The slides that push a spring coiler's bending tools run in open channels, and a pair of these parts, one on each side, keeps each slide from lifting. Measured from the slide's centre line and from where the guide's land reaches its full width, the slide's stem extends to 38 mm and its wing to 45.95 mm, 0.05 mm below the land; the land lies from 46 to 72 mm and has M8 threads 59 mm out, at 13, 61 and 109 mm along; a motor bracket begins at 123 mm along, and a swivelling tool holder passes 16 mm above the land. A thrust of 19 kN, 85 mm above an end stop, tilts the slide with 1615 N m and lifts its wings, 139 mm from the guide's nose, with 11.6 kN, half of it on each side; 160 pieces are needed a year.

Each keeper holds down one wing with 5.8 kN and has to fit under the tool holder. A plain strip of C45 does this, milled from flat bar. Both faces are ground, because the lower one sets the slide's 0.05 mm of play.

It is 33.5 mm wide and reaches in to 38.5 mm from the centre line. That leaves 0.5 mm to the stem and covers 7.4 mm of the wing.

At 15 mm thick it passes 1 mm under the holder, and the three M8 heads are sunk for the same reason. The length of 122 mm ends 1 mm before the motor bracket.

The wing pries the strip up about its outer edge: 5.8 kN × 30/13 = 13 kN. Even a single M8 screw of class 12.9 carries that.

The model, in build123d:

```python
"""Point keeper. The guide's land reaches its full width at x = 149; y = 0 is the slide's centre line, and z = 0 the land."""

from build123d import *

def grid(us, vs):
    return [(u, v) for u in us for v in vs]


CLEAR = {4: 4.5, 5: 5.5, 6: 6.6, 8: 9, 10: 11, 12: 13.5, 16: 17.5, 20: 22}
SINK = {4: 8, 5: 10, 6: 11, 8: 15, 10: 18, 12: 20, 16: 26, 20: 33}
WAY_HALF = 72
KEEPER_T = 15
RAM_HALF = 38
POINT_KEEPER_X = (149, 271)
POINT_KEEPER_SCREWS = grid((162, 210, 258), [59])
HIGH = (Align.CENTER, Align.CENTER, Align.MAX)
CUT = Mode.SUBTRACT
FACING = {"+Z": (0, 0, 0), "-Z": (180, 0, 0), "+X": (0, 90, 0), "-X": (0, -90, 0), "+Y": (-90, 0, 0), "-Y": (90, 0, 0)}


def on(side, level, points=((0, 0),)):
    """Places on the face that looks toward side; the points give the other two coordinates in the order x, y, z."""
    k = "XYZ".index(side[1])
    return [Location((*p[:k], level, *p[k:]), FACING[side]) for p in points]


def middle(span):
    return (span[0] + span[1]) / 2


def slab(xs, ys, zs, mode=Mode.ADD, radius=0, bevel=0):
    """A rectangle between two x and two y, with round or bevelled corners, extruded between two z."""
    with BuildSketch(Plane.XY.offset(min(zs))) as outline:
        with Locations((middle(xs), middle(ys))):
            Rectangle(abs(xs[1] - xs[0]), abs(ys[1] - ys[0]))
        if radius:
            fillet(outline.vertices(), radius)
        if bevel:
            chamfer(outline.vertices(), bevel)
    extrude(outline.sketch, abs(zs[1] - zs[0]), dir=(0, 0, 1), mode=mode)


def bored(places, d, depth):
    with Locations(*places):
        Cylinder(d / 2, depth, align=HIGH, mode=CUT)


def sunk(size):
    return size + 0.5


def counterbored(places, size, through, depth=None):
    bored(places, CLEAR[size], through)
    bored(places, SINK[size], depth or sunk(size))


xs = POINT_KEEPER_X
ys = (RAM_HALF + 0.5, WAY_HALF)
screws = POINT_KEEPER_SCREWS
size = 8

with BuildPart() as strip:
    slab(xs, ys, (0, KEEPER_T), bevel=1)
    counterbored(on("+Z", KEEPER_T, screws), size, KEEPER_T)

result = strip.part
```
